As a robot carriage moves, it drags a cable chain along by this part, which is screwed under the 2 mm floor of the carriage's control box. Take x outward from the box's middle and y from the chain's middle line. The floor has M4 threads at x = 106 and 136, y = ±18, and the box's wall stands at x = 165. A cable entry on top is held from below by M4 screws at x = 158.5, y = ±15. The chain is 50 mm wide; its end link starts at x = 170 and takes two M4 screws from above at x = 185, y = ±9. Chain and leads load it with up to 50 N in any direction. 300 a year, for a dusty moulding shop.

The pull is small, but it acts outside the box, beyond what the thin floor can hold. A flat plate under the floor bridges the gap.

It runs from x = 95 to 215 and is 56 mm wide, 3 mm more than the chain on each side. The load acts 49 mm past the outer pair of floor screws. 50 N straight down gives 2.5 N m there, and between the screw holes (56 - 2 x 4.5) x 3²/6 = 70 mm³ makes about 35 MPa, so 3 mm of DC01 is enough without a fold.

Six holes of 4.5 mm pass the screws for the floor and the cable entry. The chain's two screws need threads, and 3 mm of sheet gives an M4 only four turns, so those holes are 5.4 mm for clinch nuts. The outline and all eight holes come from one laser cut, with 5 mm corners.

CAD program (FreeCAD, mm):

```python
"""Tow plate. Pulls the traverse chain. Origin: its top, on the chain's middle line."""

import FreeCAD as App
import Part
from FreeCAD import Vector

Z = Vector(0, 0, 1)
BOTH = (-1, 1)
CLEAR = {3: 3.4, 4: 4.5, 5: 5.5, 6: 6.6, 8: 9, 12: 13.5}
CLINCH_HOLE = 5.4
TRAVERSE_CHAIN_MOVING = 635
CHAIN_HOLE_AT = 15
CHAIN_HOLES = 18
TRAVERSE_BEND = (805, 128)
BOX_W = 330
ENTRY_L = 13
ENTRY_HOLES = 30
ENTRY_AT = ((BOX_W - ENTRY_L) / 2, TRAVERSE_BEND[1])
TOW_X, TOW_W, TOW_T, TOW_SCREWS = (95, 215), 56, 3, [(x, TRAVERSE_BEND[1] + 18 * s) for x in (106, 136) for s in BOTH]


def grid(du, dv, about=(0, 0)):
    return [(about[0] + a * du / 2, about[1] + b * dv / 2) for a in (BOTH if du else (0,)) for b in (BOTH if dv else (0,))]


def holes(d, points, depth):
    return [Part.makeCylinder(d / 2, depth, Vector(x, y, 0), -Z) for x, y in points]


plate = Part.makeBox(TOW_X[1] - TOW_X[0], TOW_W, TOW_T, Vector(TOW_X[0], -TOW_W / 2, -TOW_T))
corners = [e for e in plate.Edges if e.BoundBox.ZLength > TOW_T / 2]
plate = plate.makeFillet(5, corners)

chain_end = grid(0, CHAIN_HOLES, (TRAVERSE_BEND[0] - TRAVERSE_CHAIN_MOVING + CHAIN_HOLE_AT, 0))
screws = [(x, y - TRAVERSE_BEND[1]) for x, y in TOW_SCREWS + grid(0, ENTRY_HOLES, ENTRY_AT)]
plate = plate.cut(holes(CLEAR[4], screws, TOW_T) + holes(CLINCH_HOLE, chain_end, TOW_T))

result = plate
Part.show(result)
```
